- Four of these hold a 1.2 kg switch to a steel back plate in a control cabinet, by M5 screws.
- Datum: the hole in the switch's plastic back that takes a 3 mm countersunk screw (5.6 mm head). It lies 48.5 mm above or below the handle shaft's axis.
- Each foot lies in a recess 0.8 mm deep, at least 11.7 mm wide and open outward; its inner end is 4.6 mm from the hole. At the back the body ends at most 4.5 mm outward of the hole. Farther forward, over two of the feet, its terminals reach 11.7 mm outward of the hole, and the M5 screws are driven from the front past them.
- The screw's head faces the back plate and must not hold the foot off it.
- The whole switch may be 150 mm high, which leaves 26.5 mm outward of the hole.
- Worst load: a 200 N tug on the door, passed on by the handle shaft. The shaft stands 12 mm from one pair of feet and 87 mm from the other, so a near foot takes 200 x 87 / 99 / 2 = 88 N.
- 120,000 a year.

At 120,000 a year a flat foot, pierced, countersunk and blanked from strip, is the cheapest form that does the job. It is 1.9 mm DC01 steel, zinc plated against rust.

- **Thickness:** 1.9 mm holds the whole 90° countersink, about 1.2 mm deep, so the screw's head lies flush with the face that rests on the back plate. It also leaves the foot standing 1.1 mm proud of the switch's back, and the switch rests on its feet.
- **Square inner end:** it lies 0.1 mm from the end of the recess. The foot cannot swivel, and one screw is enough.
- **Fork:** 5.5 mm wide for M5, open outward and 8 mm deep, which forgives plate holes drilled a little too far apart. Each prong is 3 mm wide. A screw at the fork's root is 14 mm from the hole, so its axis passes the terminals by only 2.3 mm, too little for a 6 mm screwdriver. Plate holes 128 mm apart put it 15.5 mm from the hole and leave 3.8 mm.
- **Length:** the tip is 19.5 mm from the hole, so the switch measures 2 x (48.5 + 19.5) = 136 mm over its feet, inside the 150 mm.

The 88 N tug bends the foot forward, and this should be tested.

The part in CadQuery (millimetres):

```python
"""Foot."""

import cadquery as cq

FOOT_W = 11.5
FOOT_T = 1.9
FOOT_SCREW = 48.5
FOOT_TIP = 68


def mirrored(corners):
    """A whole outline from the corners of its right half."""
    return corners + [(-x, *rest) for x, *rest in corners[::-1]]


FOOT = mirrored([(FOOT_W / 2, -4.5, 1), (FOOT_W / 2, FOOT_TIP - FOOT_SCREW, 1.4), (2.75, FOOT_TIP - FOOT_SCREW, 1), (2.75, 11.5, 2)])  # fork for M5
FOOT_HOLE, FOOT_SINK = 3.3, 5.6

foot = cq.Workplane("XY").polyline([(x, y) for x, y, radius in FOOT]).close().extrude(FOOT_T)
for x, y, radius in FOOT:
    foot = foot.edges(cq.selectors.NearestToPointSelector((x, y, FOOT_T / 2))).fillet(radius)

foot = foot.faces(">Z").workplane(origin=(0, 0, 0)).cskHole(FOOT_HOLE, FOOT_SINK, 90)

result = foot
```
